The leads of a robot's last motor leave through the hollow steel axle of its bending wrist. Design a lining that keeps them from chafing and closes the gap between axle and motor. Depths count from the axle's outer end face.

- Axle: a recess 50 mm across and 5 deep, then a bore of 41 mm to the inner end at 52 mm.
- Motor spout: 34.4 mm across, on the same axis, beginning at 72 mm. It carries an O-ring 30x3 in a groove of 30 mm diameter, from 74 to 78 mm.
- Motor, axle and lining turn together, up to 120 degrees each way. The leads are tied to the fixed housing outside, and bend sharply over the mouth.
- Dust and drips must not pass from the motor's side to the plugs outside.
- Nothing may stand out of the axle's end.
- 1,000 a year.

Leads that twist and bend at every movement want a smooth, slippery surface, so the liner is turned from acetal rod. Its bore is 34.8 mm and opens in a bell mouth to 48.4 mm over the last 12 mm, which spreads the bend where the leads turn toward their ties. The mouth is made of three cones. Left plain, its surface would turn by up to 34 degrees at the sharp ridges between them and at the end face, where the leads would chafe, so all four ridges are rounded to 4 mm.

The same bore does the sealing. The liner is 82 mm long and reaches past the O-ring, which it squeezes from 3 mm to (34.8 - 30) / 2 = 2.4 mm, or 20 %. The inner end is chamfered to slide over the ring without cutting it.

Only 24 mm of the outside, next to the flange, is a press fit, 41.25 mm in the bore of 41. The rest is 40.4 mm, so it goes in freely and the press begins near the end. A flange of 49 mm fills the axle's recess, sets the depth and lies flush with the end face.

The press has to hold the liner and seal its outside, but acetal shrinks more than steel, here by about 0.0001 x 41 = 0.004 mm per degree, so 20 degrees of cooling would use up a press of 0.08 mm. Hence the 0.25 mm: even if creep takes half of that press, the rest lasts for 30 degrees.

The model, in FreeCAD:

```python
"""Axle liner. z points outward along the axle, whose outer end face lies at z = 47 (AXLE_TOP)."""

import math

import FreeCAD as App
import Part
from FreeCAD import Vector


def outline(points):
    """A closed outline through (u, v) corners; a third number rounds that corner."""
    corners = [Vector(p[0], 0, p[1]) for p in points]
    runs = []
    for i, p in enumerate(points):
        corner = corners[i]
        if len(p) == 2:
            runs.append([corner])
            continue
        radius = p[2]
        back = corners[i - 1] - corner
        ahead = corners[(i + 1) % len(corners)] - corner
        back.normalize()
        ahead.normalize()
        inward = back + ahead
        inward.normalize()
        half = back.getAngle(ahead) / 2
        setback = radius / math.tan(half)
        middle = corner + inward * (radius / math.sin(half) - radius)
        runs.append([corner + back * setback, middle, corner + ahead * setback])

    edges = []
    for i, run in enumerate(runs):
        edges.append(Part.LineSegment(runs[i - 1][-1], run[0]).toShape())
        if len(run) == 3:
            edges.append(Part.Arc(*run).toShape())
    return Part.Face(Part.Wire(edges))


def turned(profile):
    """A profile of (radius, height) corners, revolved about the z axis."""
    return outline(profile).revolve(Vector(0, 0, 0), Vector(0, 0, 1), 360)


AXLE_BORE, AXLE_TOP, LINER_SEAT = 41, 47, 42
# The press of 0.25 mm allows for creep and cold; the mouth's ridges are rounded, as the leads bend over them
AXLE_LINER = [(18.4, -35), (19.6, -35), (20.2, -33), (20.2, 16), (AXLE_BORE / 2 + 0.125, 18), (AXLE_BORE / 2 + 0.125, LINER_SEAT),
              (24.5, LINER_SEAT), (24.5, AXLE_TOP), (23, AXLE_TOP, 4), (20, 45, 4), (18.2, 41, 4), (17.4, 35, 4), (17.4, -32.5)]

liner = turned(AXLE_LINER)

result = liner
Part.show(result)
```
